In this robot kit a 36-tooth gear also does duty as a hub plate: one sits on each face of both wheels and keeps the wheel from walking along its axle. Measured from the wheel's middle plane, the wheel hub ends at 3.9 mm, its spokes at 3.3 mm, and the next piece on the axle begins at 12.1 mm on the inboard side, while outboard the axle ends at 11.9 mm with nothing beyond; the dish floor round the hub is 41.6 mm across. The axle is a cross, 4.8 mm over the tips with 1.8 mm arms. Side force on a wheel reaches 2.7 N. In other builds the gear must mesh with module 1, 20° gears on parallel shafts and at right angles, and take cross axles and 4.8 mm pins off centre, where they meet the kit's beams, whose holes stand 8 mm apart. 400,000 a year.

Thirty-six teeth at module 1 give 37.8 mm over the tips, which fits inside the 41.6 mm dish. The body is 7.8 mm thick in an 8.2 mm space inboard. Outboard nothing stands beyond it, and only the push fits on the axle can hold wheel and gear against the 2.7 N. Their grip is still to be measured: on the first mouldings, after some weeks on the axle because acetal relaxes, wheel and gear must stay put under 2.7 N outward. If they slip, the gear's cross hole must be made tighter in the mould.

For right-angle meshing the teeth are bevelled from both sides. They narrow from full thickness at 16 mm radius to a 3 mm face at the tip, which still runs with a parallel gear.

Behind the toothed rim a 2 mm web saves material and cooling time. Five 7.3 mm bosses keep the full thickness: the centre one rests against the wheel hub and grips the axle, and four at 8 mm radius take further axles. Ribs 4 mm wide join these four to the centre boss, because the bare gaps would leave blades of steel only 0.7 mm thick in the mould. Four 4.9 mm holes at 11.31 mm radius, which is 8 mm each way from the centre, take pins. So an outer axle can fix a straight beam that sits on the centre axle, and a pin can fix an L or T beam. At 9 mm radius the outer axles would stand 1 mm too far out for the beams' 8 mm pitch, and at 11 mm the pins 0.3 mm too far in.

Acetal gives teeth that run dry with little wear. The mould parts in the middle plane, and a sprue on the hub fills the rim evenly.

The model, in CadQuery:

```python
"""Gear 36. z runs along the axle from the gear's own middle plane, which lies 8 mm from the wheel's."""

import math
import cadquery as cq

PITCH = 8
BEAM_T = 7.8
HOLE = 4.9
DRAFT, GRIP_DRAFT = 1, 0.6
AXLE, AXLE_ARM = 4.8, 1.8
AXLE_GRIP = 0.02
BUSH = 7.3
PRESSURE_ANGLE, BACKLASH, ROOT_ROUND = 20, 0.16, 0.5  # backlash and height of the rounded root in modules
STIFFENER_TEETH = 36
BEVEL_FACE = 3
BEVEL_DROP = 3
GEAR_WEB = 2
BOSS_RIB = 4


def polar(radius, angle):
    return radius * math.cos(math.radians(angle)), radius * math.sin(math.radians(angle))


def involute(angle):
    return math.tan(angle) - angle


def drafted_disc(diameter, start, end):
    """A disc drawn out from height start to height end, narrowing by the draft."""
    height = abs(end - start)
    narrow = diameter / 2 - height * math.tan(math.radians(DRAFT))
    return cq.Solid.makeCone(diameter / 2, narrow, height, cq.Vector(0, 0, start), cq.Vector(0, 0, end - start))


def turned(*points):
    """A body of revolution about z from (radius, z) points."""
    return cq.Workplane("XZ").polyline(points).close().revolve(360, (0, 0), (0, 1))


def both_ways(points):
    """A (radius, z) half profile and its mirror image below z = 0."""
    return [*points, *((r, -z) for r, z in reversed(points) if z)]


def axle_hole(reach=PITCH / 2, grip=AXLE_GRIP):
    """A cross hole that grips at z = 0 and opens toward both mouths."""
    opening = reach * math.tan(math.radians(GRIP_DRAFT))
    arm, radius, length = (AXLE_ARM - grip) / 2, (AXLE - grip) / 2, AXLE + 1
    slot = (
        cq.Workplane("XZ")
        .workplane(offset=-length / 2)
        .polyline([
            (arm, 0), (arm + opening, reach), (-arm - opening, reach),
            (-arm, 0), (-arm - opening, -reach), (arm + opening, -reach),
        ])
        .close()
        .extrude(length)
    )
    envelope = turned((0, -reach), (radius + opening, -reach), (radius, 0), (radius + opening, reach), (0, reach))
    return slot.union(slot.rotate((0, 0, 0), (0, 0, 1), 90)).intersect(envelope)


def toothed(module, teeth, bottom, top):
    """Involute teeth with rounded roots, the first on +x."""
    alpha = math.radians(PRESSURE_ANGLE)
    pitch = module * teeth / 2
    base, tip, root = pitch * math.cos(alpha), pitch + module * 0.9, pitch - module * 1.25

    def half_tooth(r):
        return math.degrees((math.pi / 2 - BACKLASH) / teeth + involute(alpha) - involute(math.acos(base / r)))

    step, heel = 360 / teeth, root + ROOT_ROUND * module
    middle = (heel + tip) / 2
    outline = cq.Workplane("XY").workplane(offset=bottom).moveTo(*polar(heel, -half_tooth(heel)))
    for angle in (n * step for n in range(teeth)):
        outline = (
            outline
            .threePointArc(polar(middle, angle - half_tooth(middle)), polar(tip, angle - half_tooth(tip)))
            .lineTo(*polar(tip, angle + half_tooth(tip)))
            .threePointArc(polar(middle, angle + half_tooth(middle)), polar(heel, angle + half_tooth(heel)))
            .threePointArc(polar(root, angle + step / 2), polar(heel, angle + step - half_tooth(heel)))
        )
    return outline.close().extrude(top - bottom)


teeth = STIFFENER_TEETH
bosses = [polar(PITCH, 90 * n) for n in range(4)]  # in line with the holes of a beam on the centre axle

tip, half = teeth / 2 + 1, BEAM_T / 2
gear = toothed(1, teeth, -half - 1, half + 1).intersect(
    turned(*both_ways([(tip + 0.5, BEVEL_FACE / 2 - 0.5), (tip - BEVEL_DROP, half), (0, half)]))
)

pocket = cq.Workplane(obj=drafted_disc(teeth - 7, PITCH / 2, GEAR_WEB / 2))
gear = gear.cut(pocket).cut(pocket.mirror("XY"))

hub = cq.Workplane(obj=drafted_disc(BUSH, 0, half))
raised = hub
for x, y in bosses:
    raised = raised.union(hub.translate((x, y, 0)))
for x, y in ((2 * PITCH, BOSS_RIB), (BOSS_RIB, 2 * PITCH)):  # ribs fill the narrow gaps between the bosses
    raised = raised.union(cq.Workplane("XY").rect(x, y).extrude(half, taper=DRAFT))
gear = gear.union(raised).union(raised.mirror("XY"))

cross_hole = axle_hole()
for x, y in [(0, 0), *bosses]:
    gear = gear.cut(cross_hole.translate((x, y, 0)))

gear = gear.cut(
    cq.Workplane("XY")
    .workplane(offset=-half)
    .rarray(2 * PITCH, 2 * PITCH, 2, 2)  # one pitch each way from the centre
    .circle(HOLE / 2)
    .extrude(2 * half)
)

result = gear
```
